- Joins the front and rear legs on one side of a drone's landing gear, along the ground.
- Each leg is a bent tube, 32 x 1.4 mm, whose open end points at the middle of the skid and stops 280 mm from it. The leg runs straight for over 100 mm from there.
- A 5 mm spring pin goes crosswise through leg and skid, 305 mm from the middle.
- Rubber feet stretch over each joint and lift it off the ground.
- Worst case: the 126 kg aircraft lands with half its weight on one stone at mid-length, while the legs bear down 366 mm to either side.
- Wet grass, grit and fertiliser dust.
- 200 a year; it should be cheap to replace.

The leg's bore is 32 - 2.8 = 29.2 mm, so a 29 mm tube slides into it and needs no fitting. I saw it from stock 6061 tube and drill two 5 mm cross holes in a jig; nothing is bent or welded, so a damaged skid costs little.

At 670 mm long it reaches 55 mm into each leg, which carries bending across the joint without relying on the pin. The pin holes are 30 mm from the ends and lie inside the legs.

The stone decides the wall. Half the weight is 618 N, or 309 N a leg; over 366 mm that bends the middle with 113 N m. A wall of 1.5 mm gives a section modulus of 847 mm³, so the stress is 133 MPa, about half of the yield. There is no hole at mid-length to weaken it. Black anodising protects it from wet and fertiliser.

The model, in build123d:

```python
"""Skid tube."""

from functools import cache
from build123d import *

SKID_D = 29
SKID_WALL = 1.5
SKID_END = 335
SKID_PIN_Y = 305
CENTRED_DOWN = (Align.CENTER, Align.CENTER, Align.MAX)


def holes(places, d, depth):
    """Holes that go into the piece against each place's z axis."""
    with Locations(*places):
        Cylinder(d / 2, depth, align=CENTRED_DOWN, mode=Mode.SUBTRACT)


def cross_drilled_tube(d, wall, half, station, hole):
    with BuildPart() as tube:
        with BuildSketch(Plane.YZ):
            Circle(d / 2)
            Circle(d / 2 - wall, mode=Mode.SUBTRACT)
        extrude(amount=half, both=True)
        holes([(x, 0, d / 2) for x in (-station, station)], hole, d)
    return tube.part


@cache
def make_skid_tube():
    return cross_drilled_tube(SKID_D, SKID_WALL, SKID_END, SKID_PIN_Y, 5)


result = make_skid_tube()
```
